Each arm of a spraying drone folds down at a joint, and this is the hub-side half; 1,200 are needed a year. From the joint face and the arm's axis: a 40 mm carbon tube ends 6 mm inboard and comes with a 3.3 mm rivet hole in its underside, 40 mm inboard; an 8 mm fold pin crosses 3 mm inboard and 32 mm below, sized for 34 mm over the fork; a 5 mm catch pin, sized for 20 mm over its cheeks, crosses 15 mm inboard and 29 mm above, for a hook 9.6 mm wide. Round the fold pin turns a knuckle of 8.5 mm radius that is 17.5 mm wide with its washers and the flange of a bush, whose 10.96 mm body slides through one cheek. Thrust shuts the joint with 71 N m, and the halves should meet only more than 20 mm above the axis. When the arm hangs, an inward push of 150 N on its motor ring presses its heel with 9.2 kN on a floor 9 mm above the pin, tilted 25°. Three leads pass through the tube.

Thrust, pin and heel all load one small block, and the pin's holes must lie true to the joint face. I mill it from 6061-T6, ream the holes and anodise it. At 1,200 a year a casting would still need most of that machining.

The tube seat is 40.1 mm and 50 mm deep in a 45 mm sleeve. A 1.2 mm slit, 36 mm long, lets an M4 screw on each side pinch the tube, and a countersunk rivet hole below fixes its angle. The tube butts on a shoulder with a 35 mm bore, which covers the cut carbon edge and has a rounded lip for the leads.

The fork is 34 mm wide with an 18 mm gap, so its cheeks are 8 mm thick and the stack has 0.5 mm of play. One cheek is bored 11 mm for the bush. A 1 mm lead-in helps the washers enter.

The face is cut back 0.25 mm below z = 20 mm, which puts the contact high above the pin. The catch slot is 11 mm, 0.7 mm wider than the hook on each side.

The part in CadQuery (millimetres):

```python
"""Inner hinge."""

from math import cos, radians, sin, sqrt
import cadquery as cq

CLEAR = {3: 3.4, 4: 4.5, 5: 5.5}  # clearance holes for M3 to M5
LEAD_IN = 0.5
SOCKET_D = 40.1  # seat for 40 mm carbon tube
SLEEVE_R = 22.5
RIVET_HOLE_D = 3.3
RIVET_HEAD_D = 5.8
INNER_LENGTH = 56
SHOULDER, SHOULDER_D, LIP_R = 6, 35, 2  # the tubes butt on a shoulder that covers their cut edge and is rounded for the leads
LAND_Z, FACE_RELIEF = 20, 0.25  # the halves meet only above this height, level with the latch and 52 to 66 from the fold pin
INNER_RIVET_X = -40
RIB_Y, RIB_TOP, RIB_BOTTOM, RIB_EDGE, RIB_SETBACK = 30, 6, -6, 1.5, 4
PINCH_Y = 26
INNER_PINCH_X = -51
HINGE_SLIT, HINGE_SLIT_DEPTH = 1.2, 36
PAD_Z = 23  # the catch slot's floor lies this far above the tube's axis
FOLD_PIN = (-3, -32)
FOLD_PIN_D, KNUCKLE_R = 8, 8.5  # the pin carries 1.3 kN at full thrust and 9 kN against the heel
FORK_W, FORK_GAP, FORK_LEAD_IN = 34, 18, 1
BUSH_D = 11
FORK_X = -24
KNUCKLE_TOP, LUG_ROOT_Z, FORK_BROW_X = -24, -24.5, 1.5  # the brow keeps a full wall over the bush's seat
STOP_R, STOP_SLOPE = -FOLD_PIN[1] - PAD_Z, 25  # the fork's floor: distance from the pin and slope
CHEEK_W = 20
CHEEK_Z = 36
CHEEK_R = 2
CATCH_GAP = 11  # leaves the hook 0.7 a side, since the arm moves over as the pivot's washers wear
CHEEK_STEPS = [(29, 22), (38, 17)]  # width and height of the ridges beside the catch
LOCK_Z, LOCK_PIN_D = 29, 5
CATCH_PIN_X = -15


def spin(x, y, angle):
    a = radians(angle)
    return x * cos(a) - y * sin(a), x * sin(a) + y * cos(a)


def tangent_point(centre, r, point, side):
    """Where a line from a point touches a circle; side 1 lies anticlockwise from the point."""
    dx, dy = point[0] - centre[0], point[1] - centre[1]
    along, across = r**2 / (dx**2 + dy**2), side * r * sqrt(dx**2 + dy**2 - r**2) / (dx**2 + dy**2)
    return centre[0] + along * dx - across * dy, centre[1] + along * dy + across * dx


def bore(d, start, way, length):
    """A cylinder from a point along a direction."""
    return cq.Solid.makeCylinder(d / 2, length, cq.Vector(*start), cq.Vector(*way))


def flare(d1, d2, start, way, length):
    """A cone from a point along a direction, for the mouth of a bore."""
    return cq.Solid.makeCone(d1 / 2, d2 / 2, length, cq.Vector(*start), cq.Vector(*way))


def slab(xs, width, zs):
    """A block between two x and two z, centred across y."""
    return cq.Workplane("XY", origin=(xs[0], 0, zs[0])).box(
        xs[1] - xs[0], width, zs[1] - zs[0], centered=(False, True, False)
    )


def from_pin(angle, out, along):
    """A point that lies out from the fold pin in one direction, and along a face square to it."""
    x, z = spin(out, along, angle)
    return FOLD_PIN[0] + x, FOLD_PIN[1] + z


def touch_point(point, side):
    """Where a line from a point touches the knuckle's circle."""
    return tangent_point(FOLD_PIN, KNUCKLE_R, point, side)


# sleeve and pinch ribs
hinge = cq.Workplane("YZ").circle(SLEEVE_R).extrude(-INNER_LENGTH)
ribs = slab((-INNER_LENGTH, -RIB_SETBACK), 2 * RIB_Y, (RIB_BOTTOM, RIB_TOP)).edges("|X").fillet(RIB_EDGE)
hinge = hinge.union(ribs)

# cheeks
cheeks = slab((FORK_X, 0), CHEEK_W, (10, CHEEK_Z)).edges("|Y and >Z").fillet(CHEEK_R)
hinge = hinge.union(cheeks)
for width, height in CHEEK_STEPS:
    hinge = hinge.union(slab((FORK_X, 0), width, (0, height)))

# fork
root, brow = (FORK_X, LUG_ROOT_Z), (FORK_BROW_X, KNUCKLE_TOP)
lug = (
    cq.Workplane("XZ")
    .moveTo(FORK_X, -10)
    .lineTo(*root)
    .lineTo(*touch_point(root, 1))
    .threePointArc(from_pin(-45, KNUCKLE_R, 0), touch_point(brow, -1))
    .lineTo(*brow)
    .lineTo(0, KNUCKLE_TOP)
    .lineTo(0, -10)
    .close()
    .extrude(FORK_W / 2, both=True)
)
hinge = hinge.union(lug)

# catch slot and relieved face
hinge = hinge.cut(slab((FORK_X, 0), CATCH_GAP, (PAD_Z, CHEEK_Z)))
hinge = hinge.cut(slab((-FACE_RELIEF, 0), 2 * RIB_Y, (KNUCKLE_TOP, LAND_Z)))

# tube socket, and the bore through the shoulder with its rounded lip
socket_r, shoulder_r = SOCKET_D / 2, SHOULDER_D / 2
lip = LIP_R * (1 - sqrt(0.5))
room = (
    cq.Workplane("XY")
    .moveTo(-INNER_LENGTH, 0)
    .lineTo(-INNER_LENGTH, socket_r + LEAD_IN)
    .lineTo(-INNER_LENGTH + LEAD_IN, socket_r)
    .lineTo(-SHOULDER, socket_r)
    .lineTo(-SHOULDER, shoulder_r)
    .lineTo(-FACE_RELIEF - LIP_R, shoulder_r)
    .threePointArc((-FACE_RELIEF - lip, shoulder_r + lip), (-FACE_RELIEF, shoulder_r + LIP_R))
    .lineTo(-FACE_RELIEF, 0)
    .close()
    .revolve(360, (0, 0, 0), (1, 0, 0))
)
hinge = hinge.cut(room)

# slit and pinch screws
hinge = hinge.cut(
    slab((-INNER_LENGTH, -INNER_LENGTH + HINGE_SLIT_DEPTH), 2 * RIB_Y, (-HINGE_SLIT / 2, HINGE_SLIT / 2))
)
pinch = cq.Workplane("XY").pushPoints([(INNER_PINCH_X, -PINCH_Y), (INNER_PINCH_X, PINCH_Y)])
hinge = hinge.cut(pinch.circle(CLEAR[4] / 2).extrude(RIB_TOP))
hinge = hinge.cut(pinch.circle(4 / 2).extrude(RIB_BOTTOM))

# rivet hole, countersunk in the sleeve's outside
rivet = (INNER_RIVET_X, 0, -SLEEVE_R)
hinge = hinge.cut(bore(RIVET_HOLE_D, rivet, (0, 0, 1), SLEEVE_R))
hinge = hinge.cut(flare(RIVET_HEAD_D, RIVET_HOLE_D, rivet, (0, 0, 1), (RIVET_HEAD_D - RIVET_HOLE_D) / 2))

# fold pin and lock pin
fold_pin = (FOLD_PIN[0], FORK_W / 2, FOLD_PIN[1])
lock_pin = (CATCH_PIN_X, CHEEK_W / 2, LOCK_Z)
hinge = hinge.cut(bore(FOLD_PIN_D, fold_pin, (0, -1, 0), FORK_W))
hinge = hinge.cut(bore(LOCK_PIN_D, lock_pin, (0, -1, 0), CHEEK_W))
hinge = hinge.cut(flare(LOCK_PIN_D + 2 * LEAD_IN, LOCK_PIN_D, lock_pin, (0, -1, 0), LEAD_IN))

# the fork's gap, with a lead-in at its mouth
nose, side = FOLD_PIN[0] + KNUCKLE_R, FORK_GAP / 2
gap = (
    cq.Workplane("XZ")
    .polyline([from_pin(90 + STOP_SLOPE, out, along) for out, along in ((STOP_R, -20), (STOP_R, 30), (-20, 30), (-20, -20))])
    .close()
    .extrude(side, both=True)
)
hinge = hinge.cut(gap)
mouth = (
    cq.Workplane("XY", origin=(0, 0, FOLD_PIN[1]))
    .polyline([
        (nose - FORK_LEAD_IN, -side),
        (nose + 1, -side - FORK_LEAD_IN - 1),
        (nose + 1, side + FORK_LEAD_IN + 1),
        (nose - FORK_LEAD_IN, side),
    ])
    .close()
    .extrude(KNUCKLE_R, both=True)
)
hinge = hinge.cut(mouth)

# bush seat
hinge = hinge.cut(bore(BUSH_D, fold_pin, (0, -1, 0), FORK_W / 2))
hinge = hinge.cut(flare(BUSH_D + 2 * LEAD_IN, BUSH_D, fold_pin, (0, -1, 0), LEAD_IN))

result = hinge
```
